This is the front half of a toy robot's left upper arm, closed against a rear half at a flat seam. The arm swings 45 degrees outward about a fore-and-aft pivot, which is the datum. On it sits a fixed eye, 7.4 mm across and 3.6 mm thick, centred on the seam. The rear half's 4.4 mm stub passes through the eye and ends 3.6 mm in front of the seam. An O-ring behind the eye pushes it forward.

The eye's 6 mm round stem leaves toward the body, 3 mm below the pivot, and must stop the arm at both ends of its swing. The torso begins 6.9 mm inboard at the pivot's height, and 5.9 mm inboard 10 mm below it. The rear half has a 1.84 mm locating hole, 3.5 mm deep, 5 mm outboard and 6.2 mm below.

The forearm's edge lies 10.2 mm below, with a notch from 0.4 mm inboard to 8 mm outboard that reaches 20 mm down. A forced arm puts about 80 N on this half at the stops. Yearly need: 100,000.

The piece is a visible shell and half a bearing at once. It is moulded in ABS with a 1.4 mm wall and parts at the seam, so the socket, peg and slot all draw the same way.

A boss 6.8 mm across ends 1.8 mm in front of the seam, where the O-ring presses the eye against it. Its 4.42 mm socket takes the tip of the rear half's stub, so the pivot is held at both ends. The wall round the socket is 1.2 mm.

The stem passes through a slot of 3.08 mm radius, swept through the arm's swing. Its ends are the stops. They bear on a thin wall, so the 80 N needs a test.

A 1.8 mm peg lines up the halves, which are then glued. The lower edge hangs down as an apron into the forearm's notch and covers the joint from the front. The gap between the two edges is 0.08 mm at the seam, and their draft opens it to about 0.27 mm at the front face. A raised badge and a fine groove are decoration.

A socket that ended just past the stub would leave the boss solid for 3 mm behind the face, and a round post for the peg would be 3.2 mm thick. Both are over twice the wall and would leave sink marks on the visible front. So the socket runs on until 1.4 mm of face is left, with a floor that slopes as the face does, since a flat one would leave only about 0.5 mm at its upper edge. The post and its peg are one cross of ribs, 0.6 mm thick at the tip and 0.8 mm at the face, which at the peg end on its 1.8 mm circle; a round peg would overhang the ribs and could not be drawn. The boss's own wall bears the pivot and stays thicker than the usual 60% of the face, 0.84 mm, so a faint ring may still show there.

CAD program (build123d, mm):

```python
"""Left upper arm front.

x runs outboard from the robot's middle, y rearward from the seam, z up from the stem's axis; the pivot is at x 33.6, z 3.
The knuckle is the piece with the eye, and its journal is the stem."""

import math
from functools import cache
from itertools import accumulate
from build123d import *

DRAFT = 0.7  # degrees, on bosses, ribs and pockets
LEAN = 0.016  # draft of the shells at their seams, mm a mm


def oval(angle, n):
    """A point of the unit oval of fullness n: 2 is a circle, 6 nearly a square."""
    c, s = math.cos(angle), math.sin(angle)
    r = (abs(c) ** n + abs(s) ** n) ** (-1 / n)
    return r * c, r * s


def moved_in(rings, inset, closed, ends):
    """Sections moved inward by inset, square to the surface. An "open" end keeps its plane, a "shut" one sinks."""
    axis = tuple(sum(rings[-1], Vector()) - sum(rings[0], Vector()))
    k = max(range(3), key=lambda i: abs(axis[i]))
    way = Vector(*[math.copysign(i == k, axis[k]) for i in range(3)])

    def heading(before, here, after):
        return sum(((b - a).normalized() / (b - a).length for a, b in ((before, here), (here, after)) if (b - a).length), Vector())

    out, last = [], len(rings) - 1
    for i, ring in enumerate(rings):
        count, middle, row = len(ring), sum(ring, Vector()) / len(ring), []
        for j, p in enumerate(ring):
            sides = (ring[j - 1], ring[(j + 1) % count]) if closed else (ring[max(j - 1, 0)], ring[min(j + 1, count - 1)])
            normal = heading(sides[0], p, sides[1]).cross(heading(rings[max(i - 1, 0)][j], p, rings[min(i + 1, last)][j])).normalized()
            normal *= math.copysign(1, normal.dot(p - middle))
            if i in (0, last):
                across = normal - way * normal.dot(way)
                shut = ends[i == last] == "shut"
                normal = across + way * (1 if i else -1) if shut else across / across.dot(across)
            row.append(p - normal * inset)
        out.append(row)
    return out


def lofted(rings, closed, between=1):
    """A smooth body through rings of points; between: steps from each ring to the next."""
    if between > 1:
        run = [0, *accumulate(math.sqrt(sum((q - p).length for p, q in zip(a, b))) for a, b in zip(rings, rings[1:]))]
        lines = [Edge.make_spline(list(line), parameters=run).geom_adaptor() for line in zip(*rings)]
        stations = [a + (b - a) * k / between for a, b in zip(run, run[1:]) for k in range(between)] + run[-1:]
        rings = [[Vector(line.Value(t)) for line in lines] for t in stations]
    wires = []
    for ring in rings:
        curve = Edge.make_spline(ring, periodic=closed, parameters=list(range(len(ring) + closed)))
        wires.append(Wire([curve] if closed else [curve, Edge.make_line(ring[-1], ring[0])]))
    return Solid.make_loft(wires)


@cache
def column(rows, across, side, inset=0.0, ends=("open", "open"), count=16):
    """An upright half body on one side of the seam plane, which lies square to across ("x" or "y").
    Rows: z, the two ends of the seam line, depth from the seam, fullness."""
    rings = []
    for z, start, end, depth, n in rows:
        middle, half, flat = (start + end) / 2, (end - start) / 2, []
        for k in range(count + 1):
            u, v = oval(math.pi * k / count, n)
            flat.append((middle + u * (half - min(LEAN * depth * v, half / 4)), depth * v))
        step = depth * math.pi / count
        flat = [(end + LEAN * step, -step), *flat, (start - LEAN * step, -step)]  # on past the seam, to be cut there
        rings.append([Vector(side * v, u, z) if across == "x" else Vector(u, side * v, z) for u, v in flat])
    body = lofted(moved_in(rings, inset, False, ends) if inset else rings, False)
    return (body & beyond(across, 0, side)).solid()


def plane_at(axis, at):
    """The sketch plane square to an axis: it shows (y, z) for "x", (x, z) for "y" and (x, y) for "z"."""
    return {"x": Plane.YZ.offset(at), "y": Plane.XZ.offset(-at), "z": Plane.XY.offset(at)}[axis]


def along(axis, length=1.0):
    return Vector(*[length * (axis == name) for name in "xyz"])


def block(x0, x1, y0, y1, z0, z1):
    return Solid.make_box(abs(x1 - x0), abs(y1 - y0), abs(z1 - z0), Plane((min(x0, x1), min(y0, y1), min(z0, z1))))


def beyond(axis, at, side):
    """All that lies on one side of a plane."""
    return block(*[v for name in "xyz" for v in ((at, at + side * 300) if name == axis else (-300, 300))])


def prism(outline, axis, start, end, draft=0.0):
    """A sketch drawn out along an axis; with draft it narrows toward end."""
    with BuildPart() as drawn:
        extrude(plane_at(axis, start) * outline, abs(end - start), dir=along(axis, math.copysign(1, end - start)), taper=draft)
    return drawn.part


def post(axis, at, start, end, d, draft=DRAFT):
    """A round boss, pin or hole, d across at start; it widens toward end by the draft."""
    length, frame = abs(end - start), Plane(plane_at(axis, start).from_local_coords(at), z_dir=along(axis, end - start))
    return Solid.make_cone(d / 2, d / 2 + length * math.tan(math.radians(draft)), length, frame) if draft else Solid.make_cylinder(d / 2, length, frame)


def tapered(outline, axis, start, end, grow=0.0, draft=DRAFT):
    """A ruled body through outline(grow), which widens from start toward end by the draft."""
    more = abs(end - start) * math.tan(math.radians(draft))
    return Solid.make_loft([(plane_at(axis, at) * outline(g)).face().outer_wire() for at, g in ((start, grow), (end, grow + more))], ruled=True)


def turned(profile, axis="z", at=(0, 0)):
    """A body of revolution from (radius, height) corners."""
    with BuildPart() as body:
        with BuildSketch(Plane.XZ):
            Polygon(*profile, align=None)
        revolve(axis=Axis.Z)
    return Plane(plane_at(axis, 0).from_local_coords(at), z_dir=along(axis)).location * body.part.solid()


def pad(width, height, radius=0.0, at=(0, 0), angle=0.0):
    """A rectangle with round corners, or a slot where the radius is half its height."""
    with BuildSketch() as outline:
        with Locations(Location(at, angle)):
            if not radius:
                Rectangle(width, height)
            elif 2 * radius < min(width, height) - 1e-6:
                RectangleRounded(width, height, radius)
            else:
                SlotOverall(max(width, height), min(width, height), rotation=90 * (height > width))
    return outline.sketch


def shape(corners, grow=0.0):
    """An outline through (u, v) or (u, v, radius) corners, grown all round."""
    points = [Vector(*c[:2]) for c in corners]
    count = len(points)
    turn = math.copysign(1, sum(points[k - 1].cross(points[k]).Z for k in range(count)))
    edges, marks = [], []
    for k, corner in enumerate(corners):
        into, out = (points[k] - points[k - 1]).normalized(), (points[(k + 1) % count] - points[k]).normalized()
        mitre = (into + out).cross(Vector(0, 0, turn)) / (1 + into.dot(out))
        tip, convex = points[k] + mitre * grow, math.copysign(1, turn * into.cross(out).Z)
        radius = max(corner[2] + convex * grow, 0.05) if len(corner) > 2 else 0
        reach, inward = radius * math.sqrt(max(mitre.dot(mitre) - 1, 0)), -convex * mitre.normalized()
        marks.append((tip - into * reach, tip + inward * radius * (mitre.length - 1), tip + out * reach))
    for k, (a, b, c) in enumerate(marks):
        edges.append(Edge.make_line(marks[k - 1][2], a))
        if (c - a).length > 1e-6:
            edges.append(Edge.make_three_point_arc(a, b, c))
    face = Face(Wire(edges))
    return face if face.normal_at().Z > 0 else -face


ARM_WALL = 1.4
ARM_ROWS = ((-33.6, 38.2, 41.4, 2.2, 2.1), (-33.1, 35.6, 43.8, 5.2, 2.2), (-31.6, 33.5, 46.0, 7.9, 2.35), (-29, 32.0, 47.8, 9.8, 2.5), (-25, 31.3, 49.1, 10.9, 2.6),
            (-20, 31.0, 49.3, 11.1, 2.7), (-14, 30.1, 48.1, 10.6, 2.7), (-8, 28.9, 46.3, 9.7, 2.7), (-2, 27.9, 43.9, 8.8, 2.7), (2.5, 27.7, 41.7, 7.7, 2.6),
            (5.8, 28.1, 39.4, 6.3, 2.45), (8, 29.1, 37.1, 4.4, 2.25), (9.2, 31.3, 34.5, 1.7, 2.1))  # z from the shoulder, inner x, outer x, half depth, fullness


def arm_skin(side, inset=0.0):
    return column(ARM_ROWS, "y", side, inset, ("shut", "shut"), 12)


def layer(region, skin):
    """What of a region lies outside a skin: it cuts a groove or recess of even depth."""
    return region.cut(skin)


JOURNAL_D = 6
JOURNAL_END = 20.3
JOURNAL_ROOT = 30
CUFF_Z, CUFF_PLAY = -7.2, 0.04
SLEEVE = {1: [(20, CUFF_Z), (56, CUFF_Z), (56, 16), (20, 16)],
          -1: [(20, CUFF_Z), (33.2, CUFF_Z, 1.5), (34.0, -17.0, 2), (41.6, -16.0, 2.5), (41.6, CUFF_Z, 2.2), (56, CUFF_Z), (56, 16), (20, 16)]}  # the front half hangs over the forearm
ARM_BADGE, TAB_LINE = (36.0, -6.4, 5.2, 1.7, 14), (37.4, -14.35, 5.6, 0.5, 7)  # x, z, length, height, slant
PEG_D = 1.8
PEG_L = 2.8
UPPER_PEG = (38.6, -3.2)
ARM_PIVOT, ARM_OUT = (33.6, 3), 45  # the arm swings out sideways on the knuckle's eye
KNUCKLE_EYE_D, KNUCKLE_T, TRUNNION_D, TRUNNION_TIP = 7.4, 3.6, 4.4, -3.6


def sleeve(side, grow):
    return tapered(lambda g: shape(SLEEVE[side], g), "y", 0, side * 13, grow, -0.55 if grow < 0 else 0.55)


def peg(axis, at, start, way):
    """A locating peg with a lead-in."""
    r = PEG_D / 2
    return turned([(0, start), (r, start), (r, start + way * (PEG_L - 0.4)), (r - 0.25, start + way * PEG_L), (0, start + way * PEG_L)], axis, at)


def peg_ribs():
    """The two ribs of the cross that forms the peg and its post; they thicken from 0.6 at the tip to 0.8 at the face."""
    return [tapered(lambda g: pad(u + 2 * g, v + 2 * g, 0, UPPER_PEG), "y", PEG_L + 0.2, -13, 0, 0.55) for u, v in ((PEG_D + 1.2, 0.6), (0.6, PEG_D + 1.2))]


def journal_slot(grow=0.0):
    """The notch in which the knuckle's journal passes the arm's wall; its ends stop the swing."""
    r, start, end = JOURNAL_D / 2 + 0.08 + grow, JOURNAL_END, JOURNAL_ROOT + 0.1 + grow
    pivot, swing = Axis((ARM_PIVOT[0], 0, ARM_PIVOT[1]), (0, 1, 0)), ARM_OUT - 0.6
    swung = [Vertex(x, 0, 0).rotate(pivot, swing).center() for x in (end - 1, start)]
    journal, between = post("x", (0, 0), start, end, 2 * r, 0), shape([(start, 0), (end + 0.03, 0), (end + 0.03, ARM_PIVOT[1] + 1), *[(p.X, p.Z) for p in swung]])
    return [journal, journal.rotate(pivot, swing), prism(between, "y", -r - 0.03, r + 0.03)]


@cache
def make_left_upper_arm_front():
    x, z, length, height, slant = ARM_BADGE
    badge = prism(pad(length, height, height / 2, (x, z), slant), "y", -5, -13) & arm_skin(-1, -0.3)
    x, z, length, height, slant = TAB_LINE
    with BuildPart() as shell:
        add(arm_skin(-1) & sleeve(-1, -CUFF_PLAY))
        add(badge)
        add(layer(prism(pad(length, height, 0, (x, z), slant), "y", -5, -13), arm_skin(-1, 0.25)), mode=Mode.SUBTRACT)
        add(arm_skin(-1, ARM_WALL).cut(*peg_ribs(), post("y", ARM_PIVOT, -KNUCKLE_T / 2, -13, KNUCKLE_EYE_D - 0.6)), mode=Mode.SUBTRACT)
        add(journal_slot(), mode=Mode.SUBTRACT)
        add(post("y", ARM_PIVOT, TRUNNION_TIP - 4.4, 0, TRUNNION_D - 0.065) & arm_skin(-1, ARM_WALL), mode=Mode.SUBTRACT)  # the socket: 4.44 across at the trunnion's tip, with a floor that follows the face
        add([peg("y", UPPER_PEG, 0, 1) & rib for rib in peg_ribs()])
    return shell.part


result = make_left_upper_arm_front()
```
